A servo motor's rotor is balanced in two planes after its magnets are on, by taking metal away. Nothing may be drilled from the magnets or the core, so each end of the rotor needs a part to drill. That makes 12,000 a year.

The part sits on a steel shaft seat of 20.03 mm, against the end of the core and its magnets, which reach 46 mm across. At the front, a shaft collar stands 3 mm from the core, and the part fills that space. It must not short the magnets' flux. The complete rotor passes through a stator bore of 48 mm during assembly.

It turns at 3000 rpm and must stay tight with the rotor at 100 °C or somewhat above. It may be heated to 300 °C for fitting.

Steel would short the magnets' ends, so the plate has to be non-magnetic. It should also be dense, so that a small hole corrects a lot. Brass C360 is both, and it turns and drills cleanly. A plain ring from bar needs no tooling.

The ring is 46.5 mm across. That covers the magnets and puts the drilling as far out as possible, with 0.75 mm left all round in the 48 mm bore. It is 3 mm thick, to fill the space at the collar.

The bore is 19.98 mm, 0.05 mm under the seat. Brass grows more than steel, which costs about 0.014 mm of the grip at 100 °C, so the ring stays tight. At 300 °C the bore opens by about 0.11 mm and drops over the seat. All edges have 0.3 mm chamfers.

The part in build123d (millimetres):

```python
"""Balance plate."""

from build123d import *

BALANCE_D, BALANCE_T, BALANCE_BORE = 46.5, 3, 19.98   # brass grows more than the shaft


def section(*points, blend=0, at=()):
    """Half a section through z, from (radius, z) points; the corners numbered in "at" are rounded."""
    with BuildSketch(Plane.XZ) as half:
        Polygon(*points, align=None)
        if at:
            fillet([half.vertices().sort_by_distance(points[k])[0] for k in at], blend)
    return half.sketch


def ring(bore, d, z0, z1):
    return section((bore / 2, z0), (d / 2, z0), (d / 2, z1), (bore / 2, z1))


with BuildPart() as plate:
    revolve(ring(BALANCE_BORE, BALANCE_D, 0, BALANCE_T))
    chamfer(plate.edges().filter_by(GeomType.CIRCLE), 0.3)

result = plate.part
```
